A small off-road vehicle that turns by skidding needs 600 airless tyres a year with a left-hand tread. The wheel is 175 mm across. Its split rim has a seat 119 mm in diameter between flange faces 57 mm apart; the flanges are 2 mm thick and 131 mm across. A foam core fills the tyre and presses outward on its edges when the rim halves are bolted together, and nothing is glued. The core's body is 52 mm wide. Each wheel carries 73.6 N, drives with up to 5.8 N m, and scrubs sideways with 52 N on dry paving. A worn tyre must come off with hand tools.

Scrubbing wears the tread, and the tyre must stretch over its core, so I use natural rubber, which is tough and elastic. The tyre is a shell 62 mm wide, so it covers the rim flanges. Its crown has a 45 mm radius: on paving only the middle touches, while soft ground reaches the shoulders.

The tread is 4.5 mm thick. Three curved vee grooves, repeated twelve times round, are 0.6 to 0.8 mm deep and leave at least 3.7 mm of rubber. They are shallow for mud.

Each edge is a bead 2.5 mm thick between core and flange. At peak torque the beads must hold about 5.8 / 0.0615 = 94 N by friction. At a friction of 0.7 that needs roughly 45 kPa from the foam, which is to be tested. The hollow is larger in diameter than the opening inside the beads, so the tyre is pressed and cured round a collapsible core.

CAD program (CadQuery, mm):

```python
"""Tyre left."""

import math
import cadquery as cq

TYRE_D, TYRE_W = 175, 62
RIM_T = 2
RIM_SEAT = 58.5
RIM_FLANGE = 29.5
RIM_EDGE = 65.5
RIM_BEND = 2.5
CROWN_R, SHOULDER_R, SEAM = 45, 1.5, 1
TREAD_T, HOLLOW_W, HOLLOW_R = 4.5, 52, 6
TREAD_REPEATS, TREAD_CLOCK = 12, 9
TREAD = [
    (1.4, 0.8, [(29.5, 4), (20, 4), (10, 2.5), (0, -0.5), (-10, -5.5), (-19, -12.5), (-25, -19.5), (-29.5, -27)]),
    (1.3, 0.6, [(2, 11), (12, 13.7), (21, 18.5), (29, 25)]),
    (1.3, 0.6, [(-1, 0.7), (-10, 5.5), (-20, 10.7), (-29.5, 15.5)]),
]
CROWN_CENTRE = TYRE_D / 2 - CROWN_R
BEAD_R, BEAD_FACE = RIM_SEAT + RIM_T / 2, RIM_FLANGE - RIM_T / 2


def crown(across, radius=CROWN_R):
    """The tyre's radius at a distance from its middle plane."""
    return CROWN_CENTRE + math.sqrt(radius**2 - across**2)


def tread_groove(width, depth, course):
    """A vee that follows the crown."""
    path = cq.Edge.makeSpline([cq.Vector(across, angle, 0) for across, angle in course])

    def on_crown(t):
        across, angle, _ = path.positionAt(min(max(t, 0), 1)).toTuple()
        radius, turn = crown(across), math.radians(angle)
        return cq.Vector(radius * math.cos(turn), radius * math.sin(turn), across)

    sections, count = [], 3 * len(course)
    for t in (k / count for k in range(count + 1)):
        here = on_crown(t)
        out = (here - cq.Vector(here.x, here.y, 0).normalized() * CROWN_CENTRE).normalized()
        aside = (on_crown(t + 0.01) - on_crown(t - 0.01)).cross(out).normalized()
        sections.append(
            cq.Wire.makePolygon(
                [here - out * depth, here + out * depth + aside * width, here + out * depth - aside * width],
                close=True,
            )
        )
    return cq.Solid.makeLoft(sections)


def tyre_section():
    """The tyre's outside, solid down to the beads."""
    half, ledge = TYRE_W / 2, RIM_EDGE + SEAM
    shoulder = [(crown(half), half), (ledge, half), (ledge, BEAD_FACE), (BEAD_R, BEAD_FACE)]
    points = shoulder + [(r, -z) for r, z in reversed(shoulder)]
    section = cq.Sketch()
    for start, end in zip(points, points[1:]):
        section = section.segment(start, end)
    return (
        section.arc(points[-1], (TYRE_D / 2, 0), points[0])
        .assemble()
        .vertices(">X")
        .fillet(SHOULDER_R)
        .reset()
        .vertices("<X")
        .fillet(RIM_BEND - RIM_T / 2)
        .reset()
    )


def tyre_hollow():
    half, radius = HOLLOW_W / 2, CROWN_R - TREAD_T
    edge = crown(half, radius)
    return (
        cq.Sketch()
        .segment((edge, half), (0, half))
        .segment((0, half), (0, -half))
        .segment((0, -half), (edge, -half))
        .arc((edge, -half), (crown(0, radius), 0), (edge, half))
        .assemble()
        .vertices(">X")
        .fillet(HOLLOW_R)
        .reset()
    )


def make_tyre_right():
    hollow = cq.Workplane("XZ").placeSketch(tyre_hollow()).revolve(360, (0, 0, 0), (0, 1, 0))
    tyre = cq.Workplane("XZ").placeSketch(tyre_section()).revolve(360, (0, 0, 0), (0, 1, 0)).cut(hollow)
    for width, depth, course in TREAD:
        groove = tread_groove(width, depth, course)
        tyre = tyre.cut(
            cq.Workplane("XY")
            .polarArray(0, TREAD_CLOCK, 360, TREAD_REPEATS)
            .eachpoint(lambda loc: groove.moved(loc))
        )
    return tyre


result = make_tyre_right().mirror("XZ")
```
